The left antenna of a large outdoor insect figure needs something inside to hold its curve. Take the rocking shaft's axis as datum, with z along the antenna's socket, x outward and y to the rear.

The socket has a 12.1 mm bore from z = 20 to z = 82, with set screws at 40 and 66. A foam root piece with a straight bore is slid on and glued round the core from z = 105 to z = 278, so the core must be straight there. Beyond it comes a soft sleeve, 54 mm thick at its start and 34 mm at the tip, moulded round the core. The antenna should sweep outward and back in a gentle curve, with its tip within x = 350, y = 500 and z = 1,800.

The shaft rocks it 10° each way, 25 times a minute. A gust puts about 11 N on the sleeve, some 1 m from the socket. It must spring back when knocked. We need 12 a year.

A long, thin part that is rocked all day and must return after a knock calls for spring steel. The socket's bore sets the diameter, 12 mm. The gust's 11 N m on 170 mm³ is about 65 MPa, so most of the steel's strength is left for knocks.

The wire starts at z = 20 on the bottom of the bore and stays straight to about z = 320, past the root piece. Then it turns at three corners: (0, 0, 360), (35, 90, 750) and (140, 220, 1,200). It ends at (305, 425, 1,680). Each leg leans further than the last, which gives the sweep.

All corners have a 300 mm radius, so the wire can be bent cold and needs no heat treatment afterwards, and the sleeve shows no kink. Even at the thin end the sleeve covers the wire by 7 mm or more. The steel weighs about 1.6 kg. Paint protects it from damp. The foot is masked up to z = 82, as a coat of 0.05 mm all round would use up the bore's 0.1 mm of play; once the wire is clamped, a dab of paint closes the socket's mouth.

The model, in OpenSCAD:

```openscad
// Left antenna core.

$fn = 96;

ANTENNA_FOOT = 20;
ANTENNA_CORE = 12;
ANTENNA_BEND = 300;
LEFT_ANTENNA = [[0, 0, 360], [35, 90, 750], [140, 220, 1200], [305, 425, 1680]];

BEND_STEPS = 24;

function unit(v) = v / norm(v);

// The stations of a bend at corner b, each a [point, direction].
function bend(a, b, c, radius) =
    let (
        d0 = unit(b - a),
        d1 = unit(c - b),
        angle = acos(d0 * d1),
        inward = unit(d1 - d0 * cos(angle)),
        start = b - d0 * radius * tan(angle / 2)
    )
    [for (i = [0 : BEND_STEPS])
        let (t = angle * i / BEND_STEPS)
        [start + radius * (sin(t) * d0 + (1 - cos(t)) * inward),
         cos(t) * d0 + sin(t) * inward]];

// The centre line of a rod or tube through these corners.
function bent(corners, radius) =
    let (last = len(corners) - 1)
    concat(
        [[corners[0], unit(corners[1] - corners[0])]],
        [for (i = [1 : last - 1])
            each bend(corners[i - 1], corners[i], corners[i + 1], radius)],
        [[corners[last], unit(corners[last] - corners[last - 1])]]
    );

function antenna_line(corners) =
    bent(concat([[0, 0, ANTENNA_FOOT]], corners), ANTENNA_BEND);

// A rod along the path, which must never run parallel to y.
module swept(path, d) {
    n = $fn;
    top = (len(path) - 1) * n;

    points = [
        for (station = path)
            let (
                u = unit(cross([0, 1, 0], station[1])),
                v = cross(station[1], u)
            )
            for (j = [0 : n - 1])
                station[0] + d / 2 * (cos(360 * j / n) * u + sin(360 * j / n) * v)
    ];

    sides = [
        for (i = [0 : len(path) - 2], j = [0 : n - 1])
            let (
                k = (j + 1) % n,
                low = i * n,
                high = low + n
            )
            each [[low + j, high + j, high + k], [low + j, high + k, low + k]]
    ];

    ends = [
        for (j = [1 : n - 2])
            each [[0, j, j + 1], [top, top + j + 1, top + j]]
    ];

    polyhedron(points = points, faces = concat(sides, ends), convexity = 4);
}

corners = LEFT_ANTENNA;

swept(antenna_line(corners), ANTENNA_CORE);
```
